Design the dust bin that slides into the rear of a round robot vacuum cleaner: 500 ml, 0.15 kg of dust. Datum: robot's centre on the floor, y ahead, mm.

- Bay: 160 wide, rails at z 12, stops at y −43.1, body radius 162.
- Inlet: 84 x 11 at z 32.5, against foam.
- Filter lid: seals on the rim at z 55; its filter well, 105 x 53 at y −88, hangs to z 43.4. Hinge pins 2 mm at y −39.7, z 55.5; the lid's eyes span x ±66.9 to 72.9. Its side loops, 17 wide, 8 inside, hang at x ±78.3, y −122, and catch at z 37.
- Latch: 23.4 wide at its 2 mm pin, y −143.7, z 62.5; face 39 wide, down to z 35.5; swings 12°. Its spring seats at y −140.4, z 55.
- Magnet for a sensor: 12 x 1, front face, x −60, z 47.5.

The user pulls it out by hand. 50,000 a year.

Clear ABS lets the owner see when to empty it, and one moulding carries the tub with all its hinges and catches. Walls are 2 mm, drafted from the rim, where the mould parts. With the filter well hanging in it, about 570 ml remain.

The tub is 159.2 mm wide, for 0.4 mm of play on each side. A recess in each flank takes the lid's loop. A ramped lug there overlaps the loop by 0.9 mm, and a dish 4 mm deep below lets a fingertip lift it off.

A notch 40 mm wide at the rear houses the latch between two ears, which also hold its pin. Under the latch a curved wall rises to z 31, and a finger hooks behind it to pull the bin.

The hinge eyes stand in line with the side walls, clear of the lid's. The magnet's seat is 1.1 mm deep, so 0.9 mm of wall keeps it apart from the dirt. Slides form inlet, magnet seat and pin holes.

The model, in build123d:

```python
"""Dust bin."""

import math
from build123d import *

SIDES = (1, -1)
WALL = 2
DRAFT = 0.5
BODY_R = 162
FLOOR_Z = 10
PIN_D = 2
ROLLER_Y = -18
TUNNEL_R = 21.5
BULKHEAD_Y = ROLLER_Y - TUNNEL_R - WALL
PORT_W, PORT_H, PORT_Z = 84, 11, (32.5, 58)  # the bin's inlet and outlet
BIN_STOP = 1.6
BIN_X, BIN_Y, BIN_Z = 79.6, BULKHEAD_Y - BIN_STOP - 0.1, (FLOOR_Z + WALL, 55)
NOTCH_X, NOTCH_Y = 20, -138  # recess for the latch
HINGE_Y, HINGE_Z, KNUCKLE_R, KNUCKLE_X = -39.7, 55.5, 3, (66.9, 72.9, 73.2, 79.2)  # the bin's knuckles stand in line with its side walls
CATCH_Y = -122
CATCH_X = (77.8, 78.1, 79.2)
CATCH_Z = 37
LUG_W = 6
RECESS_W = 26
DISH_W, DISH_DEEP, DISH_Z = 18, 4, 35  # room for a fingertip under each loop
GRIP_Z = 31  # top of the wall under the latch, which a finger hooks behind to pull the bin
MAGNET_AT, MAGNET_D, MAGNET_T = (-60, 47.5), 12, 1  # in the bin's front wall
LATCH_Y, LATCH_Z, LATCH_EAR_X, LATCH_FACE_Y, LATCH_SWING = -143.7, 62.5, (12, 14), -160.7, 12
LATCH_SEAT_Y = -140.4
LATCH_STOP_Z = 46


def cos(angle):
    return math.cos(math.radians(angle))


def tan(angle):
    return math.tan(math.radians(angle))


def disc(d, *places):
    with BuildSketch() as sketch:
        with Locations(*(places or [(0, 0)])):
            Circle(d / 2)
    return sketch.sketch


def rect(x0, x1, y0, y1, r=0, grow=0):
    width, depth = abs(x1 - x0) + 2 * grow, abs(y1 - y0) + 2 * grow
    with BuildSketch() as sketch:
        with Locations(((x0 + x1) / 2, (y0 + y1) / 2)):
            RectangleRounded(width, depth, r) if r else Rectangle(width, depth)
    return sketch.sketch


def tile(width, depth, at=(0, 0), r=0):
    return rect(at[0] - width / 2, at[0] + width / 2, at[1] - depth / 2, at[1] + depth / 2, r)


def outline(*points):
    """A closed outline of straight lines; a pair of points in place of one is an arc through the first to the second."""
    here, edges = points[0], []
    for point in (*points[1:], points[0]):
        if isinstance(point[0], tuple):
            edges.append(Edge.make_three_point_arc(here, *point))
            here = point[1]
        elif math.dist(here, point) > 1e-6:
            edges.append(Edge.make_line(here, point))
            here = point
    with BuildSketch() as sketch:
        add(Face(Wire(edges)))
    return sketch.sketch


def prism(sketch, z0, z1, draft=DRAFT, plane=Plane.XY):
    """The sketch at z0 drawn to z1, narrowing by the draft (widening, if that is negative)."""
    solids = []
    for face in sketch.faces():
        solid = Solid.extrude(face.moved(Pos(0, 0, z0)), (0, 0, z1 - z0))
        if draft:
            flanks = [f for f in solid.faces() if abs(f.normal_at().Z) < 0.5]
            solid = solid.draft(flanks, Plane((0, 0, z0), z_dir=(0, 0, z1 - z0)), draft)
        solids.append(solid.moved(plane.location))
    return solids[0] if len(solids) == 1 else Compound(solids)


def pad(sketch, z0, z1, draft=DRAFT, plane=Plane.XY):
    add(prism(sketch, z0, z1, draft, plane).solids())


def pocket(sketch, z0, z1, draft=DRAFT, plane=Plane.XY):
    add(prism(sketch, z0, z1, draft, plane).solids(), mode=Mode.SUBTRACT)


def trim(sketch, z0, z1, draft=DRAFT, plane=Plane.XY):
    add(prism(sketch, z0, z1, draft, plane), mode=Mode.INTERSECT)


def holes(d, places, z0, z1, plane=Plane.XY):
    pocket(disc(d, *places), z0, z1, 0, plane)


def turned(*profile):
    """An outline of (radius, z) turned about Z."""
    return Solid.revolve(outline(*profile).face().moved(Plane.XZ.location), 360, Axis.Z)


def leaning(r, z0, z):
    """The radius at z of a drafted wall that has r at z0 and narrows upward."""
    return r - (z - z0) * tan(DRAFT)


ALONG_X, ALONG_Y = Plane.YZ, Plane.XZ  # sketches in (y, z) drawn along +X, and in (x, z) drawn along -Y
FAR = 200


def port(z, grow=0):
    return tile(PORT_W + 2 * grow, PORT_H + 2 * grow, (0, z), 2 + grow)


def bin_plan(grow=0):
    return (rect(-BIN_X, BIN_X, -FAR, BIN_Y, 3 + grow if grow > -3 else 0, grow) & disc(2 * (BODY_R + grow))) - rect(-NOTCH_X, NOTCH_X, -FAR, NOTCH_Y, 0, -grow)


def bin_rim(grow=0):
    """The bin's plan with a recess in each side for the lid's catch."""
    recesses = [rect(side * CATCH_X[0], side * FAR, CATCH_Y - RECESS_W / 2, CATCH_Y + RECESS_W / 2, 0, -grow) for side in SIDES]
    return bin_plan(grow) - recesses


def latch_stop_y():
    """Where the inside of the latch's face arrives, at the foot of the ears."""
    return LATCH_Y + (LATCH_FACE_Y + WALL - LATCH_Y) / cos(LATCH_SWING) + (LATCH_Z - LATCH_STOP_Z) * tan(LATCH_SWING)


def bin_bevel(inset=0):
    foot, rim = BIN_Z
    return turned((0, foot + inset), (BODY_R - 12 - inset * 0.3, foot + inset), (BODY_R + 3, foot + 8.5 + inset * 1.15), (BODY_R + 3, rim), (0, rim))


def grip_plan(grow=0):
    r = leaning(BODY_R, GRIP_Z, BIN_Z[1]) - 0.2
    return (disc(2 * (r + grow)) - disc(2 * (r - WALL - grow))) & rect(-NOTCH_X - 1, NOTCH_X + 1, -FAR, NOTCH_Y)


def bin_tub(inset=0):
    """The bin as a solid, its foot bevelled at the rear, or the room inside it."""
    foot, rim = BIN_Z
    with BuildPart(mode=Mode.PRIVATE) as tub:
        pad(bin_rim(-inset), rim, foot + inset)
        add(bin_bevel(inset), mode=Mode.INTERSECT)
        for side in SIDES:
            pocket(rect(side * (CATCH_X[0] - DISH_DEEP), side * FAR, CATCH_Y - DISH_W / 2, CATCH_Y + DISH_W / 2, 2 + inset, inset), DISH_Z + inset, 0, -DRAFT)
    return tub.part


rim = BIN_Z[1]
with BuildPart() as grip:
    pad(grip_plan(), GRIP_Z, BIN_Z[0])
    add(bin_bevel(), mode=Mode.INTERSECT)
with BuildPart() as body:
    add([bin_tub(), grip.part])
    for side in SIDES:
        # lug for the lid's catch
        wall, loop, lug = CATCH_X
        with BuildPart(mode=Mode.PRIVATE) as wedge:
            pad(outline(*[(side * x, z) for x, z in ((wall - 1, rim), (wall, rim), (lug, CATCH_Z + 3), (lug, CATCH_Z), (wall - 1, CATCH_Z))]), 0, FAR, 0, ALONG_Y)
            trim(tile(2 * FAR, LUG_W, (0, CATCH_Y)), rim, CATCH_Z)
        add(wedge.part)
        # knuckles of the lid's hinge
        x0, x1 = side * KNUCKLE_X[2], side * KNUCKLE_X[3]
        with BuildPart(mode=Mode.PRIVATE) as knuckle:
            pad(disc(2 * KNUCKLE_R, (HINGE_Y, HINGE_Z)) + outline((BIN_Y - 3, rim), (BIN_Y - 3, rim - 11.5), (HINGE_Y + 2, HINGE_Z - 2), (HINGE_Y, rim)), x0, x1, 0, ALONG_X)
        add(knuckle.part)
        # ears of the latch
        x0, x1 = side * LATCH_EAR_X[0], side * LATCH_EAR_X[1]
        pad(rect(x0, x1, latch_stop_y() - 0.08, NOTCH_Y + 1), rim, LATCH_STOP_Z)
        pad(rect(x0, x1, LATCH_Y - 4, NOTCH_Y - 0.5), rim, LATCH_Z + 3)
    pad(rect(-LATCH_EAR_X[0] - 1, LATCH_EAR_X[0] + 1, LATCH_SEAT_Y, NOTCH_Y + 1), rim, rim - 3, 0)
    pad(rect(-LATCH_EAR_X[0] - 1, LATCH_EAR_X[0] + 1, LATCH_SEAT_Y, NOTCH_Y - 0.5), rim, LATCH_Z - 1)
    pad(disc(3.6, (0, rim)), -LATCH_SEAT_Y - 1, -LATCH_SEAT_Y + 3, 0, ALONG_Y)  # seat of the spring
    add(bin_tub(WALL), mode=Mode.SUBTRACT)
    holes(PIN_D, [(HINGE_Y, HINGE_Z), (LATCH_Y, LATCH_Z)], -FAR, FAR, ALONG_X)
    pocket(port(PORT_Z[0]), -BIN_Y - 1, -BIN_Y + WALL + 1, 0, ALONG_Y)
    holes(MAGNET_D + 0.1, [MAGNET_AT], -BIN_Y - 1, -BIN_Y + MAGNET_T + 0.1, ALONG_Y)

result = body.part
```
